- Spinning dish that turns liquid into droplets on a crop-spraying drone. 400 a year.
- Datum: its axis, z = 0 at the shoulder of the drive spindle.
- Spindle, from above: 11 mm shoulder, then a 5.96 mm seat 3 mm long, then an M4 thread down to z = -9.5 for a dome nut.
- A fixed disc, 60 mm across, covers it with its underside at z = 17. Liquid drops through that disc at a radius of 20 mm, up to 1.25 L/min, and must leave only at the dish's edge.
- Speed 12,000 rpm. The motor gives 0.025 N m continuously.
- Water with farm chemicals and suspended powder.

Two things decide this piece: the torque to fling the liquid and true running. Torque grows with the square of the rim's radius. At 29 mm it is 0.0208 kg/s × 1,257 rad/s × 0.029² = 0.022 N m, just inside the motor's 0.025, and the rim runs at 36 m/s.

The rim lies 14 mm above the spindle's shoulder, 3 mm below the cover. The inside climbs at 37° from a flat floor, so liquid landing at 20 mm radius spreads up the wall and leaves at the top edge. The outside follows at the same slope, for a wall of about 1.9 mm. The hub is 5 mm thick, clamped between shoulder and nut. Its bore is 6 mm for the upper 3.5 mm, enough for the 3 mm seat, and 4.3 mm through the last 1.5 mm, which leaves a ledge for the nut. An M4 dome nut is 7 mm across flats and its chamfered face may be only 5.9 mm across, so a 6 mm bore right through would give it nothing flat to press on.

I turn it from 6061-T6, with dish, bore and outside in one chucking so that they share an axis, and anodise it against the chemicals.

CAD program (build123d, mm):

```python
"""Atomizer cone. The spindle's shoulder, z = 0 in the brief, lies at z = -104 here."""

from build123d import *

CONE_R, CONE_RIM, CONE_TIP_R, CONE_TIP, CONE_FLOOR = 29, -90, 6, -109, -104
SPINDLE_SEAT_D = 6
NUT_LEDGE_D, NUT_LEDGE_T = 4.3, 1.5  # the dome nut presses on a ledge below the spindle's seat
CONE_PROFILE = [(CONE_R - 1.2, CONE_RIM), (CONE_R, CONE_RIM), (CONE_R, CONE_RIM - 1.5), (CONE_TIP_R, CONE_TIP), (NUT_LEDGE_D / 2, CONE_TIP),
                (NUT_LEDGE_D / 2, CONE_TIP + NUT_LEDGE_T), (SPINDLE_SEAT_D / 2, CONE_TIP + NUT_LEDGE_T),
                (SPINDLE_SEAT_D / 2, CONE_FLOOR), (9.5, CONE_FLOOR)]
profile = CONE_PROFILE

with BuildPart() as part:
    with BuildSketch(Plane.XZ):
        with BuildLine():
            Polyline(profile, close=True)
        make_face()
    revolve()

result = part.part
```
